The shaft of a 750 W servo motor carries the rotor and the encoder's hub, and drives the machine. Positions are in mm rearwards from the mounting face.

- Output: plain 16 h6, tip at −40.
- Bearing cover: 21 mm hole, −0.3 to 1.2.
- Front bearing: bore 20, 4 to 18, fixed both ways.
- Rotor core: bore 22, 28 to 66. Rings 3 mm long touch its ends, with bores of 22.5 in front and 22 behind. All three go on from the rear.
- Rear bearing: bore 12, 75 to 85, stopped in front.
- Encoder hub: bore 8, on a shim at 85.5, held by an axial M3 screw; its bore's floor is at 92.5.
- Loads: 392 N radially at −35, 147 N axially toward the rear, 7.16 N·m; up to 6000 rpm.
- The hub must run true with both bearings.

30,000 a year.

Nominal bending stress is highest where the 16 mm end meets the collar: 392 × 31.5 / 402 mm³ = 31 MPa, and a 0.8 mm radius eases the corner. The circlip groove, 19 mm across at its root, has only 392 × 39 / 673 mm³ = 23 MPa, but its sharp corners raise that about threefold, to some 70 MPa, which makes it the weakest spot. C45 endures about 250 MPa in rotating bending, so it carries both easily.

The shaft is turned from bar. Output end, both journals and the encoder's stub are then ground between the same centres, so all run true together. Reliefs 0.2 mm deep beside the shoulders let the wheel run out.

The front bearing sits between a 25 mm shoulder and a circlip groove. The core's seat is knurled to 22.08 mm over the crests, which bite into the 22 mm bore and carry the torque. The front ring has its own seat of 22.55 mm, so it passes clear over the knurl and presses on only at the end of its travel.

Behind the core the shaft steps down to 16, 12 and 8 mm, so each piece passes freely until it meets its own seat. The rear centre hole also holds the M3 thread.

The model, in build123d:

```python
"""Shaft. The seat of the rotor core is drawn over its knurl; the output end, both journals and the encoder's stub are ground between centres."""

import math
from build123d import *

NOSE, LEAD_IN = 0.4, 0.5  # inside corners of turned faces; chamfers
RECESS_Z = 4
SHAFT_D, SHAFT_OUT, COLLAR_OUT = 15.99, 40, 3.5
CENTRE_D, CENTRE_DEPTH, CENTRE_MOUTH = 1.6, 3, 2.8
FRONT_BEARING, REAR_BEARING = (20, 28.6, 29.2, 47, 14), (12, 18.4, 19, 32, 10)
REAR_BEARING_Z = 75
SEAT_K5, GRIND_RELIEF = 0.01, 0.2
CLIP_GROOVE_D = 19
CLIP_GROOVE_W = 1.3
M3_THREAD = 7.5
M3_DRILL = 9
SHEET_T = 0.5
SHEETS = 76
CORE_Z = 28
CORE_L = SHEETS * SHEET_T  # stacked to this length within 0.25, varnish included, by adding or dropping sheets
CORE_SEAT_D = 22
KNURL_PRESS = 0.08
RING_T = 3
FRONT_RING_BORE = 22.5
RING_PRESS = 0.05
FRONT_SHOULDER_D, REAR_SHOULDER_D = 25, 16
STUB_D, STUB_Z, SHAFT_END_Z, REAR_CENTRE_MOUTH = 7.99, 85.5, 92, 5.3  # centre hole DIN 332-D M3


def tan(degrees):
    return math.tan(math.radians(degrees))


FRONT_SEAT_END = RECESS_Z + FRONT_BEARING[4]


def outline(points, plane=Plane.XY):
    """A polygon; a third number rounds that corner."""
    with BuildSketch() as flat:
        Polygon(*[p[:2] for p in points], align=None)
        for x, y, radius in (p for p in points if len(p) == 3):
            fillet(flat.vertices().sort_by_distance((x, y, 0))[0], radius)
    face = flat.face()
    return plane * (face if face.normal_at().Z > 0 else -face)


def half_section(points):
    """Points (r, z) to revolve about the axis."""
    return outline(points, Plane.XZ)


def revolve_tool(points):
    return Solid.revolve(half_section(points), 360, Axis.Z)


def tapped_hole(d, pitch, z, thread, drill):
    """A blind thread that starts at z: plain at its major diameter, then the tap drill and its point."""
    way, core = math.copysign(1, thread), (d - pitch) / 2
    return revolve_tool([(0, z), (d / 2, z), (d / 2, z + thread), (core, z + thread), (core, z + drill), (0, z + drill + way * core / tan(70))])


SEAT_END_Z = CORE_Z + CORE_L + RING_T
JOURNAL_R, REAR_JOURNAL_R = (FRONT_BEARING[0] + SEAT_K5) / 2, (REAR_BEARING[0] + SEAT_K5) / 2
CREST_R, RING_SEAT_R = (CORE_SEAT_D + KNURL_PRESS) / 2, (FRONT_RING_BORE + RING_PRESS) / 2
SHAFT_FRONT = [(SHAFT_D / 2 - LEAD_IN, -SHAFT_OUT), (SHAFT_D / 2, LEAD_IN - SHAFT_OUT), (SHAFT_D / 2, -COLLAR_OUT, 0.8), (JOURNAL_R - LEAD_IN, -COLLAR_OUT), (JOURNAL_R, LEAD_IN - COLLAR_OUT),
               (JOURNAL_R, FRONT_SEAT_END), (FRONT_SHOULDER_D / 2 - 0.3, FRONT_SEAT_END), (FRONT_SHOULDER_D / 2, FRONT_SEAT_END + 0.3), (FRONT_SHOULDER_D / 2, CORE_Z - RING_T)]
SHAFT_REAR = [(STUB_D / 2 - LEAD_IN, SHAFT_END_Z), (STUB_D / 2, SHAFT_END_Z - LEAD_IN), (STUB_D / 2, STUB_Z), (REAR_JOURNAL_R - LEAD_IN, STUB_Z), (REAR_JOURNAL_R, STUB_Z - LEAD_IN),
              (REAR_JOURNAL_R, REAR_BEARING_Z), (REAR_SHOULDER_D / 2 - 0.3, REAR_BEARING_Z), (REAR_SHOULDER_D / 2, REAR_BEARING_Z - 0.3), (REAR_SHOULDER_D / 2, SEAT_END_Z + 1.5, NOSE),
              (CREST_R - LEAD_IN, SEAT_END_Z + 1.5), (CREST_R, SEAT_END_Z + 0.3), (CREST_R, CORE_Z - 0.1), (RING_SEAT_R, CORE_Z - 0.6), (RING_SEAT_R, CORE_Z - RING_T, NOSE),
              (FRONT_SHOULDER_D / 2, CORE_Z - RING_T)]
SHAFT_GROOVES = [(CLIP_GROOVE_D / 2, RECESS_Z - CLIP_GROOVE_W), (JOURNAL_R - GRIND_RELIEF, FRONT_SEAT_END - CLIP_GROOVE_W),
                 (REAR_JOURNAL_R - GRIND_RELIEF, REAR_BEARING_Z), (STUB_D / 2 - GRIND_RELIEF, STUB_Z)]  # circlip, and the wheel's run-outs

tip, cone_depth = -SHAFT_OUT, (CENTRE_MOUTH - CENTRE_D) / 2 / tan(30)
with BuildPart() as shaft:
    revolve(half_section([(0, tip), *SHAFT_FRONT, *SHAFT_REAR[-2::-1], (0, SHAFT_END_Z)]))
    for r, z in SHAFT_GROOVES:
        revolve(half_section([(r, z), (r + 1, z), (r + 1, z + CLIP_GROOVE_W), (r, z + CLIP_GROOVE_W)]), mode=Mode.SUBTRACT)
    revolve(half_section([(0, tip), (CENTRE_MOUTH / 2, tip), (CENTRE_D / 2, tip + cone_depth), (CENTRE_D / 2, tip + CENTRE_DEPTH), (0, tip + CENTRE_DEPTH + CENTRE_D / 2 / tan(59))]), mode=Mode.SUBTRACT)
    add(tapped_hole(3, 0.5, SHAFT_END_Z, -M3_THREAD, -M3_DRILL), mode=Mode.SUBTRACT)
    revolve(half_section([(0, SHAFT_END_Z), (REAR_CENTRE_MOUTH / 2, SHAFT_END_Z), (0, SHAFT_END_Z - REAR_CENTRE_MOUTH / 2 / tan(30))]), mode=Mode.SUBTRACT)

result = shaft.part
```
